Air enters a fire bowl through louvres in its round wall. Each louvre needs a hood outside, so that the fire does not shine through it onto a painted housing.

- Wall: 425 mm outside diameter, up to 600 °C.
- Louvre: a window 46 mm wide and 135 mm high. Its flap is hinged on one upright side and leaves a 7 mm gap at the other. Air should come in from the hinge side.
- The next window is 65 mm of wall away.
- A band round the wall starts 100 mm above the window's centre and stands 1.15 mm proud.
- The bowl is lifted and lowered through a round collar of 456 mm bore. The hood must clear it by at least 2 mm a side and must not hook on it either way.
- 240,000 a year.

Sliding past the collar shapes this piece as much as the air does. It is pressed from 1 mm stainless 304 and then trimmed; its open form has no undercut.

The roof rises at 14 degrees over 48 mm, from the gap side to an open mouth about 12 mm high on the hinge side. That is taller than the 7 mm gap, and the closed side roofs the gap. It does not hide the fire wholly: flames within about 17 mm of the wall still have a straight way through the gap and out of the mouth, and a little more light gets out past the flap's top edge. Even a mouth cut down to the gap's 7 mm would leave the outer 12 mm in sight. So the housing's designer is asked for a silicone paint rated for 600 °C, the wall's own heat; the light that still gets out then falls on paint made for it. Until the housing has that paint, this hood is not to be made for it. The hood reaches just under 13 mm from the wall and so clears the collar by 2.7 mm.

Both ends slope at 20 degrees, so the collar pushes the bowl to the middle instead of catching. Beyond each slope lies a 6 mm land on the wall. At 1 mm thick it is flush with the band, as both are drawn 0.15 mm off the wall. The hood's middle sits 12.5 mm above the window's centre, and so the 174 mm length brings the upper land to 0.5 mm below the band's edge. A curved foot 14 mm wide takes the spot welds.

The model, in FreeCAD:

```python
"""Air scoop. A pressed hood, open at +x; it roofs the louvre's gap and keeps most of the fire's glare and embers off the painted housing.

y runs up the wall; the origin lies 0.15 mm off the wall's outer face, 12.5 mm above the window's centre."""

from math import cos, radians, sqrt, tan

import FreeCAD as App
import Part
from FreeCAD import Vector

SHEET = 1
BOWL_R = 212.5
LOUVRE_W = 46
SCOOP_L = 174
SCOOP_W = 48
SCOOP_ANGLE = 14
SCOOP_FOOT = 14
SCOOP_RAMP, SCOOP_LAND, SCOOP_R = 20, 6, 5  # its ends slope, so that the bowl slides past the collar both ways


def scoop_form(out):
    """All that lies under a scoop's hollow face, or under a face so far outside it; the wall's axis runs along y, and its crown lies on z = 0."""
    root, end = LOUVRE_W / 2 - SCOOP_W, SCOOP_L / 2 - SCOOP_LAND
    half_l, bottom = (SCOOP_L + SCOOP_W) / 2, -SCOOP_W / 2

    # heights of the sloping roof at x, of the ramps at y, and of the wall at its sides
    def roof(x):
        rise = (x - root) * tan(radians(SCOOP_ANGLE))
        return sqrt(BOWL_R**2 - root**2) - BOWL_R + rise + out / cos(radians(SCOOP_ANGLE))

    def ramp(y):
        return -SHEET + (end - abs(y)) * tan(radians(SCOOP_RAMP)) + out / cos(radians(SCOOP_RAMP))

    side = sqrt((BOWL_R + out) ** 2 - SCOOP_W**2) - BOWL_R

    ramp_points = [
        Vector(-SCOOP_W, y, z)
        for y, z in [
            (-half_l, bottom),
            (half_l, bottom),
            (half_l, ramp(half_l)),
            (0, ramp(0)),
            (-half_l, ramp(half_l)),
            (-half_l, bottom),
        ]
    ]
    ramps = Part.Face(Part.makePolygon(ramp_points)).extrude(Vector(2 * SCOOP_W, 0, 0))

    hood_points = [
        Vector(x, -half_l, z)
        for x, z in [
            (-SCOOP_W, bottom),
            (SCOOP_W, bottom),
            (SCOOP_W, roof(SCOOP_W)),
            (-SCOOP_W, roof(-SCOOP_W)),
            (-SCOOP_W, bottom),
        ]
    ]
    hood = Part.Face(Part.makePolygon(hood_points)).extrude(Vector(0, 2 * half_l, 0)).common(ramps)
    # the two edges between the roof and the ramps
    ridges = [e for e in hood.Edges if abs(e.CenterOfMass.x) < SHEET and e.CenterOfMass.z > 0]
    hood = hood.makeFillet(SCOOP_R + out, ridges)

    left, right = Vector(-SCOOP_W, -half_l, side), Vector(SCOOP_W, -half_l, side)
    sides = Part.makePolygon(
        [left, Vector(-SCOOP_W, -half_l, bottom), Vector(SCOOP_W, -half_l, bottom), right]
    )
    crown = Part.Arc(right, Vector(0, -half_l, out), left).toShape()
    wall = Part.Face(Part.Wire(sides.Edges + [crown])).extrude(Vector(0, 2 * half_l, 0))

    # the hollow corner where the hood meets the wall
    corner = App.BoundBox(-LOUVRE_W, -SCOOP_L / 2, -SCOOP_W / 4, LOUVRE_W, SCOOP_L / 2, 2 * SHEET)
    form = hood.fuse(wall).removeSplitter()
    return form.makeFillet(SCOOP_R - out, [e for e in form.Edges if corner.isInside(e.CenterOfMass)])


outline = Part.makeBox(
    SCOOP_W + SCOOP_FOOT,
    SCOOP_L,
    2 * SCOOP_W,
    Vector(LOUVRE_W / 2 - SCOOP_W - SCOOP_FOOT, -SCOOP_L / 2, -SCOOP_W),
)
uprights = [e for e in outline.Edges if abs(e.tangentAt(e.FirstParameter).z) > 0.5]
outline = outline.makeFillet(2 * SHEET, uprights)
scoop = scoop_form(SHEET).cut(scoop_form(0)).common(outline)

result = scoop
Part.show(result)
```
